During launch a satellite's folded boom lies in three welded stands on one of its walls. Design the foot plate, the same for all three. Datum: the stand's centre on the wall; x aft, y across.

- Wall: a sandwich panel with M6 inserts at x −537, and at y ±537.
- Three struts are welded on, along −x, +y and −y. Each is a 44.45 mm tube that leans 50° from the wall's normal and meets the plate 477 mm from the centre. Their upper ends are closed.
- At the aftmost stand the wall ends 61 mm aft of the centre.
- Load: 1.5 kN in any direction, 420 mm from the wall.
- The stand goes from air to vacuum within minutes.

Six plates are needed a year.

There is no room for a fourth leg at the aft stand, so all three plates are a T: two arms across and one forward. The aft edge is 42 mm from the centre, well inside the wall's 61 mm.

A wide stance keeps the inserts lightly loaded. Fore and aft is the worst case: 1.5 kN at 420 mm is 630 N m, and over the 537 mm to the forward screw that makes about 1.2 kN on it.

The plate is 6.35 mm 6061-T6, laser cut, and painted after welding. Arms are 84 mm wide, which leaves 20 mm beside each tube for the weld. They end 20 mm past the screws. A leaning tube's footprint is 69 mm long, so the screw's centre still stands 25 mm clear of it.

Under the middle of each strut is an 8 mm hole. Without it the welded tube would be sealed, with air shut in at launch. The hole alone would not be a vent, for the plate lies flat on the wall, which covers it. So a groove in the wall face runs from each hole straight to the arm's side edge, 38 mm long, 3 mm wide and 1 mm deep. It is milled before welding, and kept free of paint. Outline corners have a 12 mm radius.

The model, in CadQuery:

```python
"""Restraint base."""

from math import radians, tan
import cadquery as cq

RESTRAINT_PLATE = 6.35
STRUT_RISE = 360
STRUT_LEAN = 50
STRUT_INSET = 48
STRUT_WAYS = (90, 180, 270)
GROOVE_WIDTH, GROOVE_DEPTH = 3, 1
STRUT_FOOT = STRUT_INSET + STRUT_RISE * tan(radians(STRUT_LEAN))
CLEAR = {3: 3.4, 4: 4.5, 5: 5.5, 6: 6.6, 8: 9, 12: 13.5, 20: 21}


def restraint_outline(more=0):
    half, reach = 42 + more, STRUT_FOOT + 80 + more
    return [(half, -reach), (half, reach), (-half, reach), (-half, half), (-reach, half), (-reach, -half), (-half, -half), (-half, -reach)]


base = (
    cq.Workplane("XY")
    .polyline(restraint_outline())
    .close()
    .extrude(RESTRAINT_PLATE)
    .edges("|Z")
    .fillet(12)
    .faces(">Z")
    .workplane(origin=(0, 0, 0))
    .polarArray(STRUT_FOOT + 60, STRUT_WAYS[0], 180, len(STRUT_WAYS))
    .hole(CLEAR[6])
    .polarArray(STRUT_FOOT, STRUT_WAYS[0], 180, len(STRUT_WAYS))
    .hole(8)
)

# The upper face lies on the wall; a groove in it vents each strut past the arm's side edge. Keep it free of paint
grooves = (
    cq.Workplane("XY", origin=(0, 0, RESTRAINT_PLATE - GROOVE_DEPTH))
    .polarArray(STRUT_FOOT, STRUT_WAYS[0], 180, len(STRUT_WAYS))
    .box(GROOVE_WIDTH, 50, GROOVE_DEPTH, centered=(True, False, False), combine=False)
)

result = base.cut(grooves)
```
